The last pinion of a servo gearbox drives the output wheel and takes the highest tooth load in the train. Depths are measured down from the upper pin bush.

- Runs on a fixed hardened pin, 2.0 mm m6, between the bush at 0 and another gear's end face at 6.9 mm; about 0.1 mm of play at each end.
- Drives a hardened steel wheel of 34 teeth, module 0.5, 20°, profile shift −0.35, axis 11.0 mm away, from 2.8 to 6.8 mm deep.
- Carries its own drive wheel, 2.2 mm thick, from 0.1 to 2.3 mm deep. That wheel's bore will be cut to suit.
- Tooth force up to 247 N, torque 0.62 N·m, reversing, up to 450 rpm.
- Tooth play must be small, as it shows at the steering.
- Greased; 10,000 a year.

With 247 N on 4 mm of tooth width I estimate about 2,060 MPa on the flanks. That calls for hardened steel, so it is 420 stainless at 50 HRC, turned and hobbed first.

The 11 mm distance gives 10 teeth. A shift of +0.35 thickens their roots and matches the wheel. Each tooth is thinned by only 0.01 mm for backlash.

The length is 6.7 mm. Over the upper 2.2 mm the teeth are turned down from 6.35 to 5.5 mm, and this stub is pressed into the drive wheel as a spline. No separate key is needed, and the step sets the wheel's height. The remaining 4.5 mm of full teeth covers the output wheel.

The bore is reamed to 2.025 mm before hardening. That is wider than a running fit needs, because pressing the wheel on closes it a little. About 1 mm of steel is left between bore and tooth roots.

The model, in CadQuery:

```python
"""Pinion C. z = 0 is its upper end, 0.1 below the upper pin bush, and z points down."""

import math
import cadquery as cq

PRESSURE_ANGLE = 20


class Gear:
    def __init__(self, module, teeth, shift, width, backlash=0.02):
        self.module = module
        self.teeth = teeth
        self.shift = shift
        self.width = width
        self.backlash = backlash

    @property
    def pitch_d(self):
        return self.module * self.teeth

    @property
    def tip_d(self):
        return self.pitch_d + 2 * self.module * (1 + self.shift)

    @property
    def root_d(self):
        return self.tip_d - 4.5 * self.module


PINION_A = Gear(0.3, 11, 0.4, 3.5)
PINION_B, WHEEL_C = Gear(0.4, 10, 0.35, 4.4), Gear(0.4, 35, -0.35, 2.2)
PINION_C = Gear(0.5, 10, 0.35, 6.7, 0.01)
STUB_D = {PINION_A: 3.6, PINION_B: 4.4, PINION_C: 5.5}
STUB_CHAMFER, BORE_CHAMFER = 0.15, 0.2
GEAR_BORE = {PINION_A: 2.03, PINION_B: 2.03, PINION_C: 2.025}  # as reamed: the wheel that is pressed on closes the bore under it


def polar(radius, angle):
    return radius * math.cos(angle), radius * math.sin(angle)


def turned(*outline):
    """A solid of revolution about z through (diameter, z) corners."""
    return cq.Workplane("XZ").polyline([(d / 2, z) for d, z in outline]).close().revolve(360, (0, 0, 0), (0, 1, 0))


def countersink(d, z_mouth, way):
    """A 90 degree cone that is d across at z_mouth, and points toward +z (1) or -z (-1)."""
    return turned((0, z_mouth), (d, z_mouth), (0, z_mouth + way * d / 2))


def teeth(gear, z=0, tip_d=None):
    """An involute outline at height z with its first tooth on +x. tip_d shortens the teeth."""
    m, pressure, pitch = gear.module, math.radians(PRESSURE_ANGLE), 2 * math.pi / gear.teeth
    base, root, tip = gear.pitch_d / 2 * math.cos(pressure), gear.root_d / 2, (tip_d or gear.tip_d) / 2
    thickness = m * (math.pi / 2 + 2 * gear.shift * math.tan(pressure)) - gear.backlash

    def half_angle(radius):
        roll = math.acos(base / radius)
        return thickness / gear.pitch_d + math.tan(pressure) - pressure - math.tan(roll) + roll

    foot = max(base, root + 0.4 * m)
    flank = [(r, half_angle(r)) for r in (foot, 0.55 * foot + 0.45 * tip, tip)]
    root_fillet = [flank[0], (root + 0.12 * m, half_angle(foot) + 0.1 * m / root), (root, half_angle(foot) + 0.35 * m / root)]

    # the middle and end of each arc, from the root before a tooth to the root before the next
    rising = [(r, -a) for r, a in (root_fillet[1], root_fillet[0], flank[1], flank[2])]
    falling = [(tip, 0), flank[2], flank[1], flank[0], root_fillet[1], root_fillet[2]]
    points = rising + falling + [(root, pitch / 2), (root, pitch - root_fillet[2][1])]

    outline = cq.Workplane("XY", origin=(0, 0, z)).moveTo(*polar(root, -root_fillet[2][1]))
    for k in range(gear.teeth):
        for (r_mid, a_mid), (r_end, a_end) in zip(points[::2], points[1::2]):
            outline = outline.threePointArc(polar(r_mid, k * pitch + a_mid), polar(r_end, k * pitch + a_end))
    return outline.close()


gear = PINION_C
stub_l = WHEEL_C.width

nose = STUB_D[gear] - 2 * STUB_CHAMFER
stub = teeth(gear, tip_d=STUB_D[gear]).extrude(stub_l)
stub = stub.intersect(turned((0, 0), (nose, 0), (nose + 2 * stub_l, stub_l), (0, stub_l)))

part = stub.union(teeth(gear, stub_l).extrude(gear.width - stub_l))
part = part.cut(cq.Workplane("XY").circle(GEAR_BORE[gear] / 2).extrude(gear.width))
for z, way in ((0, 1), (gear.width, -1)):
    part = part.cut(countersink(GEAR_BORE[gear] + 2 * BORE_CHAMFER, z, way))

result = part
```
